- Ties the top of a thin formed plastic cover to the steel column behind it.
- Datum: the column's front face, on its centre line, 665 mm above the floor.
- Column: its front face is two 3 mm thick lips, from 80 to 124 mm to either side of centre, and open between them. Each has a 6.4 mm hole, 100 mm from centre, at datum height. Screws (M5) come from behind.
- Cover: its inside lies about 65 mm ahead of the datum at the centre and about 61 mm ahead at 110 mm to either side. There it leans forward by about 21 degrees from upright, in a slight double curve.
- The cover weighs under 1 kg. The joint sees knocks and wiping, and the cover comes off for repairs.
- No fixing may show on the outside.
- Indoors, 60 a year.

One face must match a doubly curved wall, and 60 pieces a year pay for no mould. Sintering the block in PA12 gives that face directly.

The block is a bar 220 mm wide and 24 mm high that fills the space between column and cover. Its front copies the cover's inside with a 0.1 mm gap for adhesive, so nothing shows outside and the whole width bonds.

Two pockets, 82 mm wide, run through from top to bottom. They leave a 5 mm wall toward the column and a 6 mm web in the middle, which saves powder where there is little load. The ends stay solid. There, 100 mm from centre, 6 mm holes run 13 mm deep for M5 threaded inserts, so the cover can be unscrewed repeatedly without wearing the nylon.

The model, in build123d:

```python
"""Upper column block. The origin lies on the floor: the datum is at (0, -78, 665), with the cover toward -y and z up."""

from functools import cache
from math import cos, hypot, radians, sin, tan
from build123d import *

SIDES = (1, -1)
HANGING = (Align.CENTER, Align.CENTER, Align.MAX)
WALL = 3
GLUE = 0.1
SEAM_Y = -40
COLUMN_TOP = 681
FLARE_Z = 370
COLUMN_FRONT = [(0, -111, 1100, 0, -44), (128, -103, 16, 10, -44), (139, -66, 40, 36, -22), (160, SEAM_Y, 0, 83, 0)]
PAD_HALF, PAD_Z, PAD_Y, PAD_BEVEL = (97, 84), (436, 650), -132, 31
PLUG_Z = 581
PLUG_SEAT = 1.2
COLUMN_Y = (-78, 252)
LIP_X = 100
BLOCK_Z = (190, 665)
REARWARD = (0, 1, 0)


def facing(normal, points):
    """Places at these points whose z axis looks along normal."""
    return [Plane(Vector(point), z_dir=normal).location for point in points]


def pair(x, y):
    return [(x, y), (-x, y)]


def drilled(places, diameter, depth):
    with Locations(*places):
        Cylinder(diameter / 2, depth, align=HANGING, mode=Mode.SUBTRACT)


def slab(x, y, z, mode=Mode.ADD):
    """A box between these limits."""
    with Locations((x[0], y[0], z[0])):
        Box(x[1] - x[0], y[1] - y[0], z[1] - z[0], align=Align.MIN, mode=mode)


def slope(angle):
    return tan(radians(angle))


def leaning(point, angle):
    """A plane through point that faces forward and is tipped up by angle."""
    return Plane(point, (1, 0, 0), (0, -cos(radians(angle)), sin(radians(angle))))


PLUG_FACE = leaning((0, PAD_Y + PLUG_SEAT, PLUG_Z), -3)


def tapered(plane, corners, radius, taper, height, inset):
    """A pad on plane whose sides lean in by taper and lie inset deeper. corners: the right half, from the middle of its arched lower edge."""
    low, (x0, y0), (x1, y1) = corners
    with BuildPart(mode=Mode.PRIVATE) as pad:
        for z in (0, height):
            with BuildSketch(plane.offset(z)) as section:
                with BuildLine():
                    ThreePointArc((-x0, y0), low, (x0, y0))
                    Polyline((x0, y0), (x1, y1), (-x1, y1), (-x0, y0))
                make_face()
                fillet(section.vertices(), radius)
                if z or inset:
                    offset(amount=-z * slope(taper) - inset / cos(radians(taper)))
        loft(ruled=True)
    return pad.part


def across(y):
    """A sketch plane square to y, with x across and y up."""
    return Plane.XZ.offset(-y)


def thinned(rows, wall):
    """Rows (z, corners) of a lofted body, moved in by wall square to its sloping sides. Corners (x, y, radius) run anticlockwise."""
    result = []
    for k, (z, corners) in enumerate(rows):
        (z0, below), (z1, above) = rows[max(k - 1, 0)], rows[min(k + 1, len(rows) - 1)]
        moved = []
        for j, (x, y, radius) in enumerate(corners):
            here, drift = Vector(x, y), (Vector(above[j][:2]) - Vector(below[j][:2])) / (z1 - z0)
            a = (here - Vector(corners[j - 1][:2])).normalized()
            b = (Vector(corners[(j + 1) % len(corners)][:2]) - here).normalized()
            ta, tb = (wall * hypot(1, drift.cross(way).Z) for way in (a, b))
            turn = a.cross(b).Z
            here += (b * ta - a * tb) / turn
            moved.append((here.X, here.Y, radius and radius - (ta + tb) / 2 * (1 if turn > 0 else -1)))
        result.append((z, moved))
    return result


def grown(corners, amount):
    return thinned([(z, corners) for z in (0, 1)], -amount)[0][1]


def outline(corners):
    """A face through corners (x, y, radius)."""
    with BuildSketch(mode=Mode.PRIVATE) as face:
        with BuildLine():
            ends = []
            for j, (x, y, radius) in enumerate(corners):
                here = Vector(x, y)
                a, b = ((Vector(corners[k % len(corners)][:2]) - here).normalized() for k in (j - 1, j + 1))
                half = radians(a.get_angle(b)) / 2
                ends.append((here + a * (radius / tan(half)), here + (a + b).normalized() * (radius / sin(half) - radius), here + b * (radius / tan(half))))
            for j, points in enumerate(ends):
                if (points[0] - ends[j - 1][2]).length > 1e-6:
                    Line(ends[j - 1][2], points[0])
                if corners[j][2]:
                    ThreePointArc(*points)
        make_face()
    return face.sketch


def both_sides(half):
    return [*half, *((-x, y, r) for x, y, r in half[::-1] if x)]


def lofted(rows, inset, ruled=False, knee=False):
    """knee: an upright wall goes on below the first row."""
    sections = thinned(rows, inset)
    if knee:
        sections[0] = rows[0][0] - inset * slope(16), grown(rows[0][1], -inset)
    with BuildPart(mode=Mode.PRIVATE) as body:
        for z, corners in sections:
            with BuildSketch(Plane.XY.offset(z)):
                add(outline(corners))
        loft(ruled=ruled)
    return body.part


def column_section(half, z):
    flare = max(0, (z - FLARE_Z) / (COLUMN_TOP - FLARE_Z)) ** 3
    return [(x + dx * flare, y + dy * flare, r) for x, y, r, dx, dy in half]


def run_on(before, end, length):
    """The point length beyond end, on the line from before."""
    point = Vector(end[:2]) + (Vector(end[:2]) - Vector(before[:2])).normalized() * length
    return point.X, point.Y, 0


COLUMN_LEVELS = range(FLARE_Z - 264, COLUMN_TOP + 30, 33)


@cache
def column_front_body(inset):
    rows = []
    for z in COLUMN_LEVELS:
        half = column_section(COLUMN_FRONT, z)
        rows.append((z, both_sides([*half[:-1], run_on(*half[-2:], 30)])))
    with BuildPart() as column:
        add(lofted(rows, inset))
        # Shield-shaped pad, which runs out where the column leans forward
        (wide, narrow), (low, top), depth = PAD_HALF, PAD_Z, 32
        with BuildPart() as pad:
            add(tapered(across(PAD_Y + depth), [(0, low - 8), (narrow + 4, low + 8), (wide + 8, top + 20)], 32, PAD_BEVEL, depth - inset, inset))
            split(bisect_by=leaning((0, PAD_Y, low + 75), -11).offset(-inset), keep=Keep.BOTTOM)
            fillet([e for e in pad.edges() if e.bounding_box().max.Y < PAD_Y + depth - 12], 7 - inset)
        # Flat seat of the two plugs
        with BuildPart(mode=Mode.SUBTRACT) as seat:
            add(tapered(PLUG_FACE.offset(-inset), [(0, -31), (49, -26), (56, 27)], 10, -60, 8, -inset * (1 - sin(radians(60)))))
            fillet(seat.faces().sort_by(Axis.Y)[-1].edges(), 3 + inset)
    return column.part


def column_block(z):
    """A bar that is bonded into the column's front cover and screwed to the column's lips."""
    with BuildPart() as block:
        slab((-LIP_X - 10, LIP_X + 10), (-200, COLUMN_Y[0]), (z - 12, z + 12))
        add(column_front_body(WALL).moved(Pos(0, GLUE, 0)), mode=Mode.INTERSECT)
        depth = block.part.bounding_box().size.Y - 22
        with BuildSketch(Plane.XY.offset(z)), Locations(*pair(44, COLUMN_Y[0] - 5 - depth / 2)):
            RectangleRounded(82, depth, 2)
        extrude(amount=13, both=True, mode=Mode.SUBTRACT)
        drilled(facing(REARWARD, [(side * LIP_X, COLUMN_Y[0], z) for side in SIDES]), 6, 13)
    return block.part


@cache
def make_upper_column_block():
    return column_block(BLOCK_Z[1])


result = make_upper_column_block()
```
